- Stiffens one side of a quadcopter arm cut from 1.6 mm board, between hub and motor pad.
- Datum: a point on the arm's side line, 27.3 mm from the craft's centre as measured along the arm's axis. Distances run outward along that line.
- The 80 mm round hub ends at about 11.6 mm. The motor pad begins at about 66 mm. Both spread sideways past the arm.
- A tab 12 mm long stands 1.6 mm out from the arm's side, centred at 39 mm.
- The motor's axis is at 86 mm. Its share of thrust on this part is 1.7 N, square to the board. The motor is 23 mm across and turns.
- A speed controller's board lies 6.4 mm above one face of the arm, from about 14 to 38 mm, and must not touch.
- Board thickness varies by about a tenth.
- 24,000 a year.

Depth gives stiffness here, so the part is a thin upright plate: FR4, 1.6 mm thick, routed from a panel. It needs no tool of its own.

It is 12.4 mm high near the hub, where bending is greatest, and falls in a curve to 6.4 mm at the outer end. Beyond the inner fork the stress is 1.7 × 73/41 = 3 MPa. If the glue carried nothing, one prong would take 1.7 × 74/11.6 = 11 N at its tip and see 11 × 13/7.3 = 20 MPa at its root. The crest stands 5.4 mm above the board's face, 1 mm under the controller.

Both ends are forked so that they straddle hub and pad. A 14.4 mm window takes the tab. All three openings are 1.9 mm wide, which covers the board's scatter and leaves room for glue. The plate is 72.6 mm long and stops short of the motor. It is symmetrical about the board, so one shape serves both sides of every arm.

The model, in FreeCAD:

```python
"""Rib."""

import FreeCAD as App
import Part
from FreeCAD import Vector

BOARD_T = 1.6
RIB_T = 1.6
RIB_L = 72.6
RIB_TIP_H, RIB_CREST, RIB_MID, RIB_END_H = 2.4, (9, 5.4), (39, 4.7), 2.4
RIB_SLOT_W = BOARD_T + 0.3  # takes the laminate's and the router's scatter; glue fills it
RIB_WEB = (13, 64.6)  # between the two forks
TAB_S = 39
WINDOW_L = 14.4
BITE_D, BITE_PITCH, BITE_DEPTH = 1, 1.2, 0.25  # where a piece broke out of its panel


def slot(s, length):
    """Round-ended slot of this overall length, centred at s on the rib's axis."""
    r = RIB_SLOT_W / 2
    a = length / 2 - r
    p1, p2 = Vector(s - a, -r, 0), Vector(s + a, -r, 0)
    p3, p4 = Vector(s + a, r, 0), Vector(s - a, r, 0)
    wire = Part.Wire([
        Part.LineSegment(p1, p2).toShape(),
        Part.Arc(p2, Vector(s + a + r, 0, 0), p3).toShape(),
        Part.LineSegment(p3, p4).toShape(),
        Part.Arc(p4, Vector(s - a - r, 0, 0), p1).toShape(),
    ])
    return Part.Face(wire).extrude(Vector(0, 0, RIB_T))


def make_rib():
    """Forked at both ends, to straddle hub and motor pad; the window takes the arm's tab."""
    tip, crest, mid, end = [
        Vector(s, BOARD_T / 2 + h, 0) for s, h in ((0, RIB_TIP_H), RIB_CREST, RIB_MID, (RIB_L, RIB_END_H))
    ]
    back = Part.Arc(end, mid, crest).toShape()

    # the nose runs on tangent from the back: its centre is on the same radius through the crest
    inward = (back.Curve.Center - crest).normalize()
    chord = tip - crest
    radius = chord.dot(chord) / (2 * chord.dot(inward))
    center = crest + inward * radius
    nose_mid = center + ((crest + tip) * 0.5 - center).normalize() * radius
    nose = Part.Arc(crest, nose_mid, tip).toShape()

    base = Part.makePolygon([tip, Vector(0, 0, 0), Vector(RIB_L, 0, 0), end])
    wire = Part.Wire([back, nose] + base.Edges)
    half = Part.Face(wire).extrude(Vector(0, 0, RIB_T))
    bites = [
        Part.makeCylinder(
            BITE_D / 2, RIB_T, Vector(mid.x + (i - 1.5) * BITE_PITCH, mid.y + BITE_D / 2 - BITE_DEPTH, 0)
        )
        for i in range(4)
    ]
    half = half.cut(bites)

    whole = half.fuse(half.mirror(Vector(0, 0, 0), Vector(0, 1, 0))).removeSplitter()
    return whole.cut([
        slot(0, 2 * RIB_WEB[0]),
        slot(RIB_L, 2 * (RIB_L - RIB_WEB[1])),
        slot(TAB_S, WINDOW_L),
    ])


result = make_rib()
Part.show(result)
```
